The squeegee of a floor scrubber has a rubber blade along its front. This wall backs the blade and holds it.

The blade's rear face follows an arc of 1,300 mm radius, with both ends ahead of the middle so that water runs inward. The blade is 3 mm thick and reaches from the floor to 59 mm. A 1.5 mm steel band clamps it with M4 × 10 screws. Every blade change loosens them, and there is no room for nuts behind.

The wall is welded under a stainless top plate whose underside is 56 mm above the floor and which reaches 330 mm to each side. The lower 22 mm of rubber must stay free to bend.

About 100 N presses and drags on the blade. It stands in dirty water and detergent. We need 2,000 a year.

Since there is no room for nuts, the wall itself has to carry the threads. In 4 mm of stainless 304 an M4 screw finds more than five turns, and it goes right through after 4.5 mm of band and blade.

The strip is 34 mm high, from 22 to 56 mm, so it supports the rubber down to where it should start bending. It is laser cut flat with its holes, rolled to 1,300 mm and then tapped. Its ends come about 43 mm ahead of the middle.

Five holes, 148 mm apart measured straight across the machine, lie 41 mm above the floor. In the flat strip they are cut 148.5 and 299.1 mm to each side of the middle one, so that they meet the band's holes after rolling. At 100 N the load is only about 20 N a screw. The spacing is there to keep the band pressed on between them. After welding, the beam is passivated.

The model, in build123d:

```python
"""Beam front wall."""

import math
from build123d import *

CUT = Mode.SUBTRACT


def steps(*marks):
    """Values from mark to mark: start, count, end, count, end, ..."""
    return [a + (b - a) * k / n for a, n, b in zip(marks[0::2], marks[1::2], marks[2::2]) for k in range(n)] + [marks[-1]]


def facing(point, normal):
    return Plane(point, Vector(0, 0, 1).cross(Vector(normal)), normal)


def rod(plane, d, z0, z1):
    """A cylinder along a plane's z."""
    return Solid.make_cylinder(d / 2, z1 - z0, plane.offset(z0))


def shifted_plane(plane, x=0, y=0, z=0):
    return Plane(plane.from_local_coords((x, y, z)), plane.x_dir, plane.z_dir)


def drill(plane, d, points, deep=12):
    """Holes along a plane's z, that far to both sides."""
    add([rod(shifted_plane(plane, *p), d, -deep, deep) for p in points], mode=CUT)


BEAM_REAR, BEAM_FRONT = (362, 760), (314, 1300)  # outer face at the middle, radius
BEAM_HALF = 330
BEAM_Z, BEAM_TOP, BEAM_WALL, BEAM_T = 22, 60, 4, 4
BAND_Z = (26, 56)
BAND_SCREW_Z = sum(BAND_Z) / 2
FRONT_SCREWS_Y = steps(-296, 4, 296)


def on_beam(face, y, z=0.0, out=0.0):
    """A plane on the beam's front or rear face, that far out from it."""
    (x, r), sign = face, 1 if face is BEAM_REAR else -1
    way = Vector(math.sqrt(1 - (y / r) ** 2), y / r, 0)
    return facing(Vector(x - r, 0, z) + way * (r + sign * out), way * sign)


def curved_strip(face, out, t, span, heights, holes, d):
    """A strip rolled to the beam's face, from out to out + t."""
    rims = [[on_beam(face, y, heights[0], o).origin for y in (span[0], sum(span) / 2, span[1])] for o in (out, out + t)]
    edges = [Edge.make_three_point_arc(*rim) for rim in rims] + [Edge.make_line(rims[0][k], rims[1][k]) for k in (0, 2)]
    with BuildPart() as strip:
        extrude(Face(Wire(edges)), amount=heights[1] - heights[0], dir=(0, 0, 1))
        for y in holes:
            drill(on_beam(face, y, BAND_SCREW_Z, out), d, [(0, 0)], 6)
    return strip.part


FRONT_WALL = (BEAM_FRONT, -BEAM_WALL, BEAM_WALL, (-BEAM_HALF, BEAM_HALF), (BEAM_Z, BEAM_TOP - BEAM_T), FRONT_SCREWS_Y, 4)

result = curved_strip(*FRONT_WALL)
```
